The handle of a delivery cart ends in a U of 20 mm painted steel tube, with legs 248 mm apart and corners bent to a 45 mm centreline radius, and it needs a soft hold for bare or gloved hands. Measured down from the axis of the U's crossbar, the collars on the legs come up to 72 mm in the lowest setting. Users push, pull and tip loads with up to 130 N, often in the rain, and grasp the bar or its corners; 20,000 a year.

Hands land on the corners as well as on the bar, so the grip follows the whole bow and runs 60 mm down both legs. That stops 12 mm short of the collars in the lowest setting.

I mould thermoplastic rubber straight over the bent tube. A sleeve could hardly be pushed round two 45 mm bends, and glue would be another step. The bends also keep the grip from turning when a wet hand twists it.

The rubber is 3.5 mm thick, for an outside diameter of 27 mm that a gloved hand can close round. Six rows of dimples, 0.7 mm deep and 9 mm apart, cover the front and back of the straight part, where fingers and palm press.

CAD program (FreeCAD, mm):

```python
"""Grip."""

import math
import FreeCAD as App
import Part
from FreeCAD import Vector

LEG_X = 124
UPPER_D = 20
BEND_R = 45
HANDLE_TOP = 753
GRIP_D, GRIP_END, DIMPLE_PITCH, DIMPLES = 27, 693, 9, 13


def sin(degrees):
    return math.sin(math.radians(degrees))


def cos(degrees):
    return math.cos(math.radians(degrees))


def bow(diameter, wall, end):
    """The handle's U from its top down to end, drawn from the middle of its top."""
    low = end - HANDLE_TOP
    bend_x = LEG_X - BEND_R
    mid_x = bend_x + BEND_R * cos(45)
    mid_z = -BEND_R + BEND_R * sin(45)
    path = Part.Wire([
        Part.LineSegment(Vector(-LEG_X, 0, low), Vector(-LEG_X, 0, -BEND_R)).toShape(),
        Part.Arc(Vector(-LEG_X, 0, -BEND_R), Vector(-mid_x, 0, mid_z), Vector(-bend_x, 0, 0)).toShape(),
        Part.LineSegment(Vector(-bend_x, 0, 0), Vector(bend_x, 0, 0)).toShape(),
        Part.Arc(Vector(bend_x, 0, 0), Vector(mid_x, 0, mid_z), Vector(LEG_X, 0, -BEND_R)).toShape(),
        Part.LineSegment(Vector(LEG_X, 0, -BEND_R), Vector(LEG_X, 0, low)).toShape(),
    ])

    def rod(radius):
        profile = Part.Wire([Part.makeCircle(radius, Vector(-LEG_X, 0, low), Vector(0, 0, 1))])
        return path.makePipeShell([profile], True, False)

    return rod(diameter / 2).cut(rod(diameter / 2 - wall))


def dimples():
    """Rows of shallow hollows along the straight of the grip."""
    radius, depth, out = 4.5, 0.7, []
    for row, angle in enumerate((-40, 0, 40, 140, 180, 220)):
        count = DIMPLES - row % 3 % 2
        reach = GRIP_D / 2 + radius - depth
        for k in range(count):
            out.append(Part.makeSphere(radius, Vector((k - (count - 1) / 2) * DIMPLE_PITCH, reach * cos(angle), reach * sin(angle))))
    return out


grip = bow(GRIP_D, (GRIP_D - UPPER_D) / 2, GRIP_END)
grip = grip.cut(dimples())

result = grip
Part.show(result)
```
